Six points fix a welded steel basket to the hull of a tracked carrier. The basket's long runners rest on the hull's rim and carry the weight; these points only keep it from lifting or sliding.

Take the M8 screw's axis as datum:
- The runner's outer side face is 19 mm inboard. The runner is 20 mm high and stands on the rim.
- The rim is 5 mm steel, with a 6.5 mm high nut welded beneath. Its ear is 40 mm wide and ends 18 mm outboard.
- The screw is 20 mm long and goes in from above.
- Basket and hull are separate weldments, so the holes may be 1 mm out in any direction.
- Load per point: 250 N upward or sideways.
- Outdoors, in mud. 300 a year.

Each point is a small flat ear, welded by its straight edge to the runner and lying on the rim. It is S235, cut on the laser.

It measures 37 x 40 mm and matches the rim's ear, so nothing stands out past it. The two outer corners are rounded to 8 mm; the inner ones stay square, for a full 40 mm of weld.

The hole is 10 mm instead of the usual 9. An M8 screw then has 1 mm of play all round, which takes up the error between the two weldments.

At 6 mm thick, the tab leaves 9 mm of the 20 mm screw below the 5 mm rim, enough to pass right through the 6.5 mm nut. Strength doesn't set the thickness: 250 N at 19 mm over a 40 x 6 section gives 20 MPa.

The part in build123d (millimetres):

```python
"""Basket tab."""

from functools import cache
from build123d import *

CUT = Mode.SUBTRACT
CLEAR = {3: 3.4, 4: 4.5, 5: 5.5, 6: 6.6, 8: 9, 10: 11, 12: 12.5, 16: 16.5}  # clearance holes
CROSS_T = 6
MOUNT_X = 279
MOUNT_EAR = (36, 40)
TUBE = (20, 20, 1.5, 2.5)
T = TUBE[0]
RUNNER_X = 250


def pierce(points, d):
    """Holes in the sketch at hand."""
    with Locations(*points):
        Circle(d / 2, mode=CUT)


def rounded_outline(points):
    """An outline from (x, y) corners; a third number is the radius there."""
    with BuildSketch(mode=Mode.PRIVATE) as shape:
        add(Face(Wire.make_polygon([p[:2] for p in points])))
        for p in points:
            if len(p) > 2:
                fillet(shape.vertices().sort_by_distance((*p[:2], 0))[0], p[2])
    face = shape.sketch.face()
    return face if face.normal_at().Z > 0 else -face


@cache
def make_basket_tab():
    inner, half = RUNNER_X + T / 2 - MOUNT_X, MOUNT_EAR[1] / 2
    with BuildPart() as tab:
        with BuildSketch():
            add(rounded_outline([(inner, -half), (MOUNT_EAR[0] / 2, -half, 8), (MOUNT_EAR[0] / 2, half, 8), (inner, half)]))
            pierce([(0, 0)], CLEAR[8] + 1)
        extrude(amount=CROSS_T)
    return tab.part


result = make_basket_tab()
```
